In a small air cylinder of 16 mm bore, this piston drives one gripper jaw at up to 0.7 MPa. Its front face strikes a soft ring of 12.4 mm outside and 8.8 mm inside diameter. A 7.96 mm rod enters from the front and is held by an M4 stud, which clamps the stack with 2.5 kN. From behind, a magnet carrier with a 9.78 mm hub enters 2 mm deep and must sit true; the carrier's magnet lies against the piston's back, 9 mm behind the front face. The seals are O-rings, 12 x 2 in the bore and 7.5 x 1 round the rod. At the end of stroke the bore widens from 2.5 mm behind the front face, where the air enters, and the bore seal must not reach that place. Yearly need: 6,000.

Brass C360 turns quickly and does not screen the magnet behind it. The outside is 15.8 mm, so only the seal touches the bore.

The seal groove starts 4 mm behind the front face, 1.5 mm clear of the widened bore. Its 12.5 mm root squeezes the 2 mm cord by about an eighth. The small groove for the rod's O-ring lies further forward, so the two do not thin the same wall.

The rod sits 4.5 mm deep in a pocket with 0.02 mm of play and bears on its floor. The hub's 9.8 mm pilot comes from the other side and leaves 2.5 mm of solid brass between them, so the clamping force runs straight through.

A 14 mm nose, 1.5 mm long, keeps a ring of space open for the incoming air when the piston rests on its stop. All but the pilot is cut in one chucking.

CAD program (CadQuery, mm):

```python
"""Piston. The origin is the face that meets the bumper."""

import cadquery as cq

RUNNING_PLAY, PILOT_PLAY = 0.04, 0.02  # of the rods in their bushes; of what centres the piston unit
EDGE = 0.3
BORE_D = 16  # H7, honed to Ra 0.4 and anodised
ROD_SIZE = 8
ROD_D = ROD_SIZE - RUNNING_PLAY
PISTON_D, PISTON_L, STUD_HOLE_D = 15.8, 9, 4.2
ROD_POCKET_D = ROD_D + PILOT_PLAY
ROD_POCKET = 4.5
NOSE_D, NOSE_L = 14, 1.5  # lets the air in at the end of the stroke
SEAL_ROOT_D, SEAL_GROOVE_W, SEAL_GROOVE_AT = 12.5, 2.6, 4  # for an O-ring 12 x 2
ROD_RING_D, ROD_RING_W, ROD_RING_AT = 9.6, 1.4, 1.4  # for an O-ring 7.5 x 1 round the piston rod
PILOT_D, PILOT_L = 9.8, 2  # the magnet seat's hub is centred this deep in the piston


def groove(d0, d1, z, width):
    """A ring about Z, to cut a groove."""
    return cq.Workplane("XY", origin=(0, 0, z)).circle(d1 / 2).circle(d0 / 2).extrude(width)


piston = (
    cq.Workplane("XY")
    .circle(NOSE_D / 2)
    .extrude(-NOSE_L)
    .faces("<Z")
    .workplane()
    .circle(PISTON_D / 2)
    .extrude(PISTON_L - NOSE_L)
    .edges(cq.selectors.RadiusNthSelector(-1))
    .chamfer(EDGE)
)

piston = (
    piston.faces(">Z")
    .workplane()
    .cboreHole(STUD_HOLE_D, ROD_POCKET_D, ROD_POCKET)
    .faces("<Z")
    .workplane()
    .hole(PILOT_D, PILOT_L)
)

# The nose and the mouths of the holes
piston = piston.faces(">Z").edges().chamfer(EDGE)
piston = piston.faces("<Z").edges(cq.selectors.RadiusNthSelector(0)).chamfer(EDGE)

result = piston.cut(groove(SEAL_ROOT_D, BORE_D, -SEAL_GROOVE_AT - SEAL_GROOVE_W, SEAL_GROOVE_W)).cut(
    groove(STUD_HOLE_D, ROD_RING_D, -ROD_RING_AT - ROD_RING_W, ROD_RING_W)
)
```
